A robot's harness climbs one side of its shoulder under a removable cover. This piece seals that cover to the casting against steam and splashes.

Coordinates on the flat machined rim: x forward of the waist axis, z up from the bench.
- Outer outline of rim and cover: a band round a circle of radius 43 at (12, 258) and one of radius 61 at (50, 330).
- The cover is a shell. Its edge is 2.5 mm wide, and widens at each screw to a seat about 13 mm across.
- The casting's opening follows the same outline, 10 mm further in. The harness moves inside it.
- Rigid sleeves 5.5 mm across pass through at (102.6, 310.8), (76.3, 379.4), (4.1, 362.1), (-25.4, 264.6) and (38.9, 231.1). They set a gap of 1 mm.

It has to survive repeated opening. Quantity: 1,500 a year.

The rim is flat and the gap is fixed at 1 mm, so a die-cut sheet does the job. I choose closed-cell EPDM, 1.5 thick: under the cover's edge it is squeezed by a third, keeps water out and recovers when the cover comes off.

The rim is 10 mm wide and the strip 9. Between the screws the cover presses only on the outer 2.5 mm, which is the seal there; the other 6.5 mm isn't squeezed, and helps the sheet to keep its shape in the hand. Between the screws its inner edge stays 1 mm back from the opening, where the moving harness can't rub it.

The sleeves stand 5 mm from the outer edge. Holes of 6 mm leave 2 mm of foam outside them. On the inner side a 12 mm round of foam keeps 3 mm about each hole, and so reaches 2 mm past the strip's edge, which is 1 mm into the opening. The whole piece measures 142 x 176 mm and stays in one part, with no joint to leak.

The model, in build123d:

```python
"""Shoulder gasket."""

from math import acos, atan2, cos, degrees, dist, radians, sin
from build123d import *

J2_HEIGHT = 330
J2_OFFSET = 50
J2_AXIS = (J2_OFFSET, J2_HEIGHT)
FOAM = 1.5
WAYS = {"+X": Vector(1, 0, 0), "-X": Vector(-1, 0, 0), "+Y": Vector(0, 1, 0), "-Y": Vector(0, -1, 0), "+Z": Vector(0, 0, 1), "-Z": Vector(0, 0, -1)}


def spot(face, u=0, v=0):
    """The point at (u, v) on a face."""
    xyz = [u, v]
    xyz.insert("XYZ".index(face[0][1]), face[1])
    return Vector(*xyz)


def polar(r, angle, centre=(0, 0)):
    return centre[0] + r * cos(radians(angle)), centre[1] + r * sin(radians(angle))


def inset(circles, by):
    return [(u, v, r - by) for u, v, r in circles]


def wrap(circles):
    """Start, middle and end of each arc of a band drawn anticlockwise round circles; a negative radius is a hollow."""
    normals = [degrees(atan2(b[1] - a[1], b[0] - a[0]) - acos((a[2] - b[2]) / dist(a[:2], b[:2]))) for a, b in zip(circles, [*circles[1:], circles[0]])]
    arcs = []
    for k, (u, v, r) in enumerate(circles):
        sweep = (normals[k] - normals[k - 1]) % 360 - (360 if r < 0 else 0)
        arcs.append([polar(r, normals[k - 1] + sweep * part, (u, v)) for part in (0, 0.5, 1)])
    return arcs


def outline(face, circles):
    """That band as a wire on a face."""
    if len(circles) == 1:
        return Wire.make_circle(circles[0][2], Plane(spot(face, *circles[0][:2]), z_dir=WAYS[face[0]]))
    arcs = [[spot(face, *p) for p in arc] for arc in wrap(circles)]
    return Wire([edge for arc, after in zip(arcs, [*arcs[1:], arcs[0]]) for edge in (Edge.make_three_point_arc(*arc), Edge.make_line(arc[2], after[0]))])


def top_edges(solid, way):
    return solid.faces().filter_by(GeomType.PLANE).sort_by(lambda f: f.normal_at().dot(WAYS[way]))[-1].edges()


def pad(face, circles, height, taper=0, edge=0):
    """An outline raised from a face, with draft, and a radius round its top."""
    way = WAYS[face[0]]
    solid = Solid.extrude(Face(outline(face, circles)), way * height)
    if taper:
        solid = solid.draft([f for f in solid.faces() if abs(f.normal_at().dot(way)) < 0.5], Plane(spot(face), z_dir=way), taper)
    return solid.fillet(edge, top_edges(solid, face[0])).solid() if edge else solid


def rod(face, place, d, length, d_end=None):
    """A round or tapered bar that stands on a face; a negative length goes into it."""
    at = Plane(spot(face, *place), z_dir=WAYS[face[0]] * (1 if length > 0 else -1))
    return Solid.make_cone(d / 2, d_end / 2, abs(length), at) if d_end else Solid.make_cylinder(d / 2, abs(length), at)


def rods(face, places, d, length, d_end=None):
    return [rod(face, place, d, length, d_end) for place in places]


def join(*solids):
    """Adds solids to the piece that is being built."""
    add(list(solids))


def remove(*solids):
    """Takes solids from the piece that is being built."""
    add(list(solids), mode=Mode.SUBTRACT)


SIDE_RIM, SIDE_OUTLINE = ("-Y", -97), [(12, 258, 43), (*J2_AXIS, 61)]
SIDE_SCREWS = [polar(56, angle, J2_AXIS) for angle in (-20, 62, 145)] + [polar(38, angle, (12, 258)) for angle in (170, 315)]
LIMITER_D = 5.5
face = SIDE_RIM
outside = SIDE_OUTLINE
inside = inset(SIDE_OUTLINE, 9)
screws = SIDE_SCREWS

with BuildPart() as sheet:
    join(pad(face, outside, FOAM))
    remove(pad(face, inside, FOAM) - rods(face, screws, 12, FOAM))
    remove(*rods(face, screws, LIMITER_D + 0.5, FOAM))

result = sheet.part
```
